- One sheet of the inner 28 mm of a servo motor's stator stack.
- Twelve coils, one on each tooth: 65 turns of 0.45 mm wire, over a 0.19 mm liner. The winding needle needs a way at least 1.3 mm wide.
- Rotor: 36.3 mm diameter, ten poles. Averaged over one tooth pitch, the field in the gap peaks at about 0.75 T.
- Housing: aluminium bore of 56 mm on the same axis; the stack must sit tight in it when cold.
- Field frequency: 250 Hz at rated speed, 417 Hz at most.
- The stack is handled and wound as one block before it enters the housing.
- Potted in resin; coils reach about 135 °C.
- 4,000,000 sheets a year.

At 250 Hz iron loss counts, hence 0.35 mm M270-35A. Four million sheets a year pay for a stamping die, and a one-piece ring keeps the bore round without joints between teeth.

The 37 mm bore leaves 0.35 mm to the rotor. Each tooth collects the field of 9.7 mm of bore, so its parallel 4.4 mm width runs at 0.75 × 9.7 / 4.4 = 1.65 T. Behind the slots the ring is 2.4 mm deep at the middle of each floor, but 2.12 mm at the floor's rounded corners. The half of that flux that turns each way makes 0.75 × 9.7 / (2 × 2.12) = 1.72 T there, which the steel still carries over so short a way.

Two coil sides put 20.7 mm² of copper into a slot of about 45 mm², which leaves space for liner and needle. The slot's mouth is 2.2 mm wide.

The outside is 56.06 mm, for a shrink fit. Six grooves of 0.8 mm radius lie behind teeth and take the weld seams, which stay below the outside diameter.

CAD program (CadQuery, mm):

```python
"""Stator lamination."""

import math
import cadquery as cq

SLOTS, STATOR_D, STATOR_BORE = 12, 56, 37
SHRINK_FIT = 0.06  # the housing goes on at 150 C, and bears 100 MPa at the recesses in its outside, 140 at -20 C; when it is hot, a rib in the housing and the resin carry the torque
TOOTH_W, SLOT_FLOOR, SLOT_NECK, SLOT_LIP, SLOT_GAP, SLOT_R = 4.4, 25.6, 19.7, 19.2, 2.2, 0.5
WELD_GROOVES, WELD_GROOVE_FROM, WELD_GROOVE_R = 6, 30, 0.8
THIN_SHEET = 0.35  # the sheet's thickness, small for a low iron loss


def slope(degrees):
    return math.tan(math.radians(degrees))


def flank(x):
    """Half the width of a slot at the distance x from the axis."""
    return x * slope(180 / SLOTS) - TOOTH_W / 2 / math.cos(math.pi / SLOTS)


SLOT_SIDE = [(SLOT_LIP, SLOT_GAP / 2, 0.3), (SLOT_NECK, flank(SLOT_NECK), SLOT_R), (SLOT_FLOOR, flank(SLOT_FLOOR), SLOT_R)]


def both_sides(points):
    return [(x, -y) for x, y in points] + points[::-1]


def slot_cutter(side, thickness):
    points = [(STATOR_BORE / 2 - 2, side[0][1])] + [(x, y) for x, y, r in side]
    slot = cq.Workplane("XY").polyline(both_sides(points)).close().extrude(thickness)
    for x, y, r in side:
        slot = slot.edges("|Z").filter(lambda e: abs(e.Center().x - x) < 0.01).fillet(r)
    return slot


side = SLOT_SIDE
thickness = THIN_SHEET

slot = slot_cutter(side, thickness)
lamination = (
    cq.Workplane("XY")
    .circle((STATOR_D + SHRINK_FIT) / 2)
    .circle(STATOR_BORE / 2)
    .extrude(thickness)
    .polarArray(STATOR_D / 2, WELD_GROOVE_FROM, 360, WELD_GROOVES)
    .circle(WELD_GROOVE_R)
    .cutThruAll()
)
for i in range(SLOTS):
    lamination = lamination.cut(slot.rotate((0, 0, 0), (0, 0, 1), (i + 0.5) * 360 / SLOTS))

result = lamination
```
